Two of the four rotors on an indoor toy of about 85 g turn clockwise, seen from above. Design their propeller. Heights are from the top of the dome under it.
- Shaft: knurled tip of 1.4 mm diameter, ending at 4.1 mm, with 0.15 mm of float up and down. The propeller is pushed on by hand press, must stop clear of the fixed dome (9 mm radius), and can be pulled off for replacement.
- Room: the nearest posts stand 39 mm from the shaft, and the body at least 36.5 mm. The arm runs under the blades from the dome to the body: its top lies 1.9 mm below the dome's top at 10 mm from the shaft, about 2.5 mm below at 11.5 mm, and at least 1.1 mm below from there out to 34 mm.
- Lift: 0.21 N at about 11,000 rpm in hover, 0.34 N at 14,000 rpm.
- It hits walls and furniture, and must bend before it breaks.
- An anticlockwise twin is in the same kit. The arms for the clockwise ones carry a small pip underneath, and the worker must be able to match them.
- Yearly need: 200,000.

Polypropylene bends in a crash and recovers, and moulding gives the twist for nothing. Low disc loading saves current, so I use most of the room: three blades of 34 mm radius, 5 mm clear of the posts. At 14,000 rpm the tips run at 50 m/s. Even a blade of constant section would then see only ½ρv², about 1.1 MPa, so stiffness sets the thickness, not strength.

The chord falls from 10.5 mm near the hub to 5.5 mm near the tip, and the blade angle from about 28° to 15°, since the outer blade moves faster. The crown thins from 2.4 mm at the root to 0.85 mm outboard.

The bore is 1.35 mm, tight by 0.05 on the knurl. Its closed end stops on the shaft's tip and leaves the hub 0.4 mm over the dome, or 0.25 mm when the shaft is at the bottom of its float. A pip under each blade, 12.5 mm from the shaft, matches the pip on the arm.

The part in FreeCAD (millimetres):

```python
"""Propeller CW. z = 0 lies 7.5 below the top of the dome."""

import math
import FreeCAD as App
import Part
from FreeCAD import Vector

DRAFT = 0.7  # degrees, on the hub and the sink in its top
TIGHT = 0.05  # press fits of knurled shafts in plastic
MARK_D = 1.6
MARK_H = 0.3
MARK_R = 12.0
SHAFT_Z = -2.4
SHAFT_L = 14.0
TIP_D = 1.4
HUB_D, HUB_NECK_D, HUB_Z, HUB_STEP, HUB_TOP = 4.4, 3.6, 7.9, 9.6, 13.4
HUB_SINK_D, HUB_SINK = 2.4, 0.9
BLADES, CAMBER = 3, 0.05
BLADE_ROWS = [  # radius, leading edge (ahead, z), trailing edge, thickness at the crown and at the edges
    (1.2, (1.1, 12.1), (-1.0, 10.9), 2.4, 1.9), (8, (1.1, 11.9), (-8.1, 6.9), 1.25, 0.6), (32.6, (0, 11.5), (-5.35, 10.05), 0.85, 0.55),
    (33.5, (-0.3, 11.45), (-5.2, 10.15), 0.85, 0.55), (34, (-1.1, 11.3), (-4.7, 10.3), 0.8, 0.55)]


def lean(height, draft=DRAFT):
    return abs(height) * math.tan(math.radians(draft))


def boss(x, y, tip, root, d, draft=DRAFT):
    """An upright round of diameter d at the height tip, which widens by its draft toward the height root."""
    base = Vector(x, y, min(tip, root))
    if not draft:
        return Part.makeCylinder(d / 2, abs(root - tip), base)
    radii = (d / 2, d / 2 + lean(root - tip, draft))[::1 if tip < root else -1]
    return Part.makeCone(*radii, abs(root - tip), base)


def lead_in(x, y, z, d, way, size=0.3):
    """A chamfer at the mouth of a bore that opens upward (way 1) or downward (-1)."""
    return boss(x, y, z - way * size, z + way * 0.1, d, 45)


def camber_line(row, hand):
    """Leading edge, crown and trailing edge of a blade's section; hand 1 turns anticlockwise."""
    radius, (y0, z0), (y1, z1) = row[:3]
    return [Vector(radius, hand * y0, z0), Vector(radius, hand * (y0 + y1) / 2, (z0 + z1) / 2 + CAMBER * (y0 - y1)), Vector(radius, hand * y1, z1)]


def spline(points):
    curve = Part.BSplineCurve()
    curve.interpolate(Points=points, Parameters=[0.0, 0.5, 1.0])
    return curve.toShape()


def blade_section(row, hand):
    crown, edge = row[3:]
    upper, lower = ([p + Vector(0, 0, way * t / 2) for p, t in zip(camber_line(row, hand), (edge, crown, edge + 0.05))] for way in (1, -1))
    return Part.Wire([spline(upper), Part.makeLine(upper[2], lower[2]), spline(lower[::-1]), Part.makeLine(lower[0], upper[0])])


hand = -1

blade = Part.makeLoft([blade_section(row, hand) for row in BLADE_ROWS], True, True)

hub = boss(0, 0, HUB_TOP, HUB_STEP, HUB_D - 0.1)
hub = hub.makeChamfer(0.15, [e for e in hub.Edges if e.CenterOfMass.z > HUB_TOP - 0.01])
prop = hub.fuse(boss(0, 0, HUB_Z, HUB_STEP, HUB_NECK_D))

parts = [blade]
if hand < 0:
    a, b = (camber_line(row, hand)[1] for row in BLADE_ROWS[1:3])
    p = a + (b - a) * ((MARK_R - a.x) / (b.x - a.x))
    parts.append(boss(p.x, p.y, p.z - BLADE_ROWS[1][3] / 2 - 2 * MARK_H, p.z - 0.1, MARK_D - 0.4, draft=5))
for i in range(BLADES):
    for part in parts:
        prop = prop.fuse(part.rotated(Vector(0, 0, 0), Vector(0, 0, 1), i * 360 / BLADES))
prop = prop.removeSplitter()

prop = prop.cut(boss(0, 0, HUB_TOP - HUB_SINK, HUB_TOP, HUB_SINK_D - 0.1))
prop = prop.cut(boss(0, 0, HUB_Z, SHAFT_Z + SHAFT_L, TIP_D - TIGHT, 0))  # its floor stops the hub clear of the dome
prop = prop.cut(lead_in(0, 0, HUB_Z, TIP_D - TIGHT, -1))

result = prop.removeSplitter()
Part.show(result)
```
